- Datum: the mating plane of a CF63 vacuum joint; depths run back from it.
- The part is the welded core of a rotatable flange. It seals the joint while a loose bolt ring turns round it.
- Ring: recess 82.5 mm across, with a floor 12 mm deep that pushes on this part's back. The floor's hole is 71.5 mm, and its outer corner has a 0.8 mm radius. The unbolted ring must turn by hand and never jam when tilted.
- Gasket: copper, 82.35 x 63.7 x 2 mm, its near surface 1 mm deep when tight.
- Sealing edge to ISO 3669: tip on 77.2 mm diameter, 0.65 mm deep, outer slope 20 degrees.
- Tube: 70 mm outside, 66 mm bore, end 8 mm deep, welded from inside.
- Load: up to 100 kN along the axis. Baked at 450 °C.
- Quantity: 1,200 a year.

Jamming is the main risk. At 82.3 mm across, the part centres the ring with 0.2 mm of play. Carried to the back, that diameter would make a diagonal of about 82.9 mm, longer than the recess is wide. So only a 3 mm land has it; a 10 degree taper then drops to 81 mm, and the longest diagonal is 82.35 mm. The taper also leads the ring back onto the land.

The back bears on the ring's floor between 71.5 and 80.4 mm, at 94 MPa under the full load. The middle of that band is almost in line with the knife tip, so the part is squeezed rather than bent. A 0.3 mm chamfer keeps its back edge out of the ring's corner radius.

It is turned from 304L, which welds well and survives the bake. Land and knife edge are finished in the same chucking to run true. A 70.3 mm socket, 4 mm deep, takes the tube.

The part in CadQuery (millimetres):

```python
"""Insert. The welded half of a rotatable flange: it carries the knife edge."""

from math import radians, tan
import cadquery as cq

BORE = 66
RECESS_DEPTH = 1.2
KNIFE_D = 77.2
KNIFE_DEPTH = 0.65
KNIFE_SLOPE = 20  # outer flank; the inner flank is square to it
EDGE_BREAK = 0.3
SOCKET_D = 70.3  # takes the tube
SOCKET_LEAD = 0.5
SETBACK = 8  # mating face to the tube's end; the flush bores are fused there, and the bead isn't drawn
INSERT_D = 82.3  # runs in the ring's recess
SHOULDER = 12  # mating face to the insert's back
LAND = 3  # only this much of the insert's rim centres the ring
RELIEF_D = 81  # behind the land: no diagonal of the insert spans the recess, so a tilted ring can't wedge
RELIEF_TAPER = 10  # leads the ring up onto the land
SLOPE = tan(radians(KNIFE_SLOPE))
KNIFE_FOOT_D = KNIFE_D - 2 * (RECESS_DEPTH - KNIFE_DEPTH) * SLOPE
TAPER_L = (INSERT_D - RELIEF_D) / 2 / tan(radians(RELIEF_TAPER))


def flank_z(d):
    """Height of the knife edge's outer flank at a diameter; the mating face is z = 0."""
    return -KNIFE_DEPTH - (d - KNIFE_D) / 2 * SLOPE


LAND_Z = flank_z(INSERT_D) - LAND

result = (
    cq.Workplane("XZ")
    .polyline([
        # gasket recess and knife edge
        (BORE / 2, -RECESS_DEPTH),
        (KNIFE_FOOT_D / 2, -RECESS_DEPTH),
        (KNIFE_D / 2, -KNIFE_DEPTH),
        (INSERT_D / 2, flank_z(INSERT_D)),
        # rim
        (INSERT_D / 2, LAND_Z),
        (RELIEF_D / 2, LAND_Z - TAPER_L),
        (RELIEF_D / 2, EDGE_BREAK - SHOULDER),
        (RELIEF_D / 2 - EDGE_BREAK, -SHOULDER),
        # tube socket and bore
        (SOCKET_D / 2 + SOCKET_LEAD, -SHOULDER),
        (SOCKET_D / 2, SOCKET_LEAD - SHOULDER),
        (SOCKET_D / 2, -SETBACK),
        (BORE / 2, -SETBACK),
    ])
    .close()
    .revolve(360, (0, 0, 0), (0, 1, 0))
)
```
